The control panel of a robotic mower, open to sun, rain and hose. Its parts, measured from the deck's face (z 0, y toward the tail, mm):

- Chassis roof at z -23.4; 4.2 screws from below at (±46,-24), (±52,104). A soft gasket needs 1.4 between the roof and the panel's rim.
- Shell opening above: 110 × 202, y -22 to 180.
- Glass 2 thick on the deck; display 69 × 50 × 3.5 beneath it at y 10.
- Rubber start key 37 × 12 at y 50, on a web 0.8 thick, 3 wider all round. A sealing bead 0.4 high runs round the web's upper face, under the glass.
- Jog encoder at y 86: M7 bush, seat z -4, O-ring 7 × 1.5.
- Board under z -10.5, ending at y 117; 2.9 screws (±36,47), (±36,100).
- Stop button, 91 × 43, y 123 to 166, on Ø4.5 trunnions at y 178, z -8.5, x ±32, with their ends at x ±35.7. Its magnet holder starts at y 123 and works on sensors at y 115. Rain may enter round it.

60,000 yearly.

Rain enters round the stop button, so the panel is divided. A cross wall at y 119 closes a dry bay for display, board and encoder, and leaves the button in a wet part behind. The button's magnet works through that wall, so the button needs no seal.

ASA stands the sun, and one moulding parted at the rim forms everything. The deck is 2.5 thick and 128 × 228 in outline, so it runs on under the edges of the shell's opening. The rim ends at z -22, while the screw bosses reach -23.4. The bosses stop on the roof and fix the gasket's gap however hard the screws are driven.

The encoder's O-ring lies in a recess 1.15 deep, which squeezes it by about a quarter. The start key's web lies flush in a recess of 0.8, so only its bead stands above the deck. The glass presses the bead down, which clamps the key and seals it. The trunnions drop into two open forks from below, and a screw beside each takes a 12 mm washer, which reaches under the trunnion's end and keeps it in.

The model, in FreeCAD:

```python
"""Console."""

import math
import FreeCAD as App
import Part
from FreeCAD import Vector

DRAFT = 1.0         # degrees, on moulded walls
SLIGHT = 0.5        # in bores
PILOT = 3.3         # for 4.2 screws in plastic
SMALL_PILOT = 2.3   # for 2.9 screws
BOSS = 8.4


def lean(height, angle=DRAFT):
    return abs(height) * math.tan(math.radians(angle))


def both(half):
    """A whole outline from the corners of its +x half."""
    return [*half, *[(-p[0], *p[1:]) for p in reversed(half)]]


def pairs(places):
    """Each place and its twin across the middle."""
    return [(side * p[0], *p[1:]) for p in places for side in (1, -1)]


def oblong(w, h, r=0, x=0, y=0):
    return [(x + i * w / 2, y + j * h / 2, r) for i, j in ((1, -1), (1, 1), (-1, 1), (-1, -1))]


def outline(corners, z, grow=0.0):
    """A wire at height z through corners (x, y) or (x, y, radius), grown all round by grow."""
    spots = [Vector(c[0], c[1], z) for c in corners]
    ways = [b - a for a, b in zip(spots, spots[1:] + spots[:1])]
    sense = math.copysign(1, sum(p.cross(w).z for p, w in zip(spots, ways)))
    bends = []
    for k, spot in enumerate(spots):
        u, v = Vector(ways[k - 1]).normalize(), Vector(ways[k]).normalize()
        turn = math.atan2(u.cross(v).z, u.dot(v))
        p = spot + Vector(u.y + v.y, -u.x - v.x, 0) * (sense * grow / (1 + u.dot(v)))
        slant, r = abs(math.tan(turn / 2)), corners[k][2] if len(corners[k]) > 2 else 0
        if r:
            r = min(r, 0.47 * min(ways[k - 1].Length, ways[k].Length) / slant)
            r = max(r + grow * sense * math.copysign(1, turn), 0.3)
            middle = p + (v - u).normalize() * (r * (1 / math.cos(turn / 2) - 1))
            bends.append((p - u * (r * slant), middle, p + v * (r * slant)))
        else:
            bends.append((p,))
    edges = []
    for bend, following in zip(bends, bends[1:] + bends[:1]):
        if len(bend) > 1:
            edges.append(Part.Arc(*bend).toShape())
        edges.append(Part.LineSegment(bend[-1], following[0]).toShape())
    return Part.Wire(edges)


def stacked(*levels):
    """A ruled loft through levels (corners, height, grow)."""
    return Part.makeLoft([outline(corners, z, grow) for corners, z, grow in levels], True, True)


def block(corners, z0, z1, grow=0.0, draft=DRAFT):
    """An outline drawn out from z0 to z1, narrowing by its draft."""
    if not draft:
        return Part.Face(outline(corners, z0, grow)).extrude(Vector(0, 0, z1 - z0))
    return stacked((corners, z0, grow), (corners, z1, grow - lean(z1 - z0, draft)))


def peg(d, z0, z1, draft=DRAFT, at=(0, 0)):
    """A round boss or hole of diameter d at z0, narrowing toward z1."""
    base, way, height = Vector(at[0], at[1], z0), Vector(0, 0, math.copysign(1, z1 - z0)), abs(z1 - z0)
    if not draft:
        return Part.makeCylinder(d / 2, height, base, way)
    return Part.makeCone(d / 2, d / 2 - lean(height, draft), height, base, way)


def rib(a, b, thick, z0, z1, draft=0.6):
    """A rib from a to b, thick at its root z0."""
    side = Vector(b[1] - a[1], a[0] - b[0], 0).normalize() * (thick / 2)
    return block([(p[0] + s * side.x, p[1] + s * side.y) for p, s in ((a, 1), (b, 1), (b, -1), (a, -1))], z0, z1, 0, draft)


SIDE = App.Placement(Vector(0, 0, 0), App.Rotation(Vector(1, 1, 1), 120))     # sketches in (y, z), drawn out along x
BOARD = 1.6
CONSOLE_DEEP = 23.4     # to the roof of the chassis
CONSOLE_SCREWS = pairs([(46, -24), (52, 104)])
DECK = both([(54, -40, 14), (64, 92, 200), (60, 188, 16)])
DECK_WALL, DECK_DEEP, DECK_CHAMFER = 2.5, 22, 2
BAY_Y = 118         # the sealed bay ends here; the stop button's magnet works through its wall
DECK_SEAM, SEAM_DEEP = both([(45, -35, 8), (55, 101, 12), (28, 126, 8)]), 0.5      # a fine groove round the glass
DISPLAY, DISPLAY_Y = (69, 50, 3.5), 10      # 2.8 inch, 57 x 43 active
START, START_Y = (37, 12), 50
KEY_WEB = 0.8
KNOB_Y = 86
ENCODER_Z, ENCODER_BUSH, ENCODER_RING = -4, 7, 1.5       # its nut draws the encoder against a boss, which holds its O-ring
CONSOLE_BOARD_Z = -12.1
CONSOLE_BOARD_SCREWS = pairs([(36, 47), (36, 100)])
STOP = both([(41, 123, 7), (45.5, 132, 7), (40, 161, 7), (32, 166, 7)])
STOP_HINGE = (178, -8.5)
TRUNNION = 4.5
STOP_ARM = 30.5
STOP_SCREWS, STOP_SEAT = pairs([(39.2, STOP_HINGE[0])]), STOP_HINGE[1] - TRUNNION / 2 - 0.15

under, (y, z), r = -DECK_WALL, STOP_HINGE, TRUNNION / 2 + 0.15
console = stacked((DECK, -DECK_DEEP, 0), (DECK, -DECK_CHAMFER, -lean(DECK_DEEP)), (DECK, 0, -lean(DECK_DEEP) - DECK_CHAMFER))
console = console.cut(block(DECK, -DECK_DEEP, under, -DECK_WALL))
console = console.fuse(rib((-62, BAY_Y + 1), (62, BAY_Y + 1), 2.4, under, -DECK_DEEP))
console = console.fuse([peg(BOSS, under, -CONSOLE_DEEP, DRAFT, p).cut(peg(PILOT, -CONSOLE_DEEP, under - 1, SLIGHT, p)) for p in CONSOLE_SCREWS])
for places, seat in ((CONSOLE_BOARD_SCREWS, CONSOLE_BOARD_Z + BOARD), (STOP_SCREWS, STOP_SEAT)):
    console = console.fuse([peg(6.4, under, seat, DRAFT, p) for p in places])
    console = console.cut([peg(SMALL_PILOT, seat, -1.6, SLIGHT, p) for p in places])
notch = block([(y - r - 0.1, STOP_SEAT - 1), (y + r + 0.1, STOP_SEAT - 1), (y + r, z + r, 2), (y - r, z + r, 2)], -40, 40, 0, 0)
notch = notch.transformed(SIDE.toMatrix())
console = console.fuse([rib((x, y - 7), (x, y + 8.5), 2.4, under, STOP_SEAT).cut(notch) for x in (STOP_ARM + 1.4, -STOP_ARM - 1.4)])
console = console.removeSplitter()
console = console.cut(block(STOP, 0, under, 0.9, 0).translated(Vector(0, -0.3, 0)))
console = console.cut(block(DECK_SEAM, 0, -SEAM_DEEP, 0.5, 10).cut(block(DECK_SEAM, 0, -SEAM_DEEP, -0.5, -10)))
console = console.fuse(peg(15, under, ENCODER_Z, DRAFT, (0, KNOB_Y)))
console = console.cut(peg(ENCODER_BUSH + 0.2, 0, ENCODER_Z, 0, (0, KNOB_Y)))
console = console.cut(peg(10.9, ENCODER_Z, ENCODER_Z + 0.77 * ENCODER_RING, DRAFT, (0, KNOB_Y)))
console = console.cut(block(oblong(*DISPLAY[:2], 1, 0, DISPLAY_Y), 0, under, 0.6))
console = console.cut(block(oblong(*START, 2, 0, START_Y), 0, -KEY_WEB, 3.2))
console = console.cut(block(oblong(*START, 2, 0, START_Y), 0, under, 0.3))

result = console.removeSplitter()
Part.show(result)
```
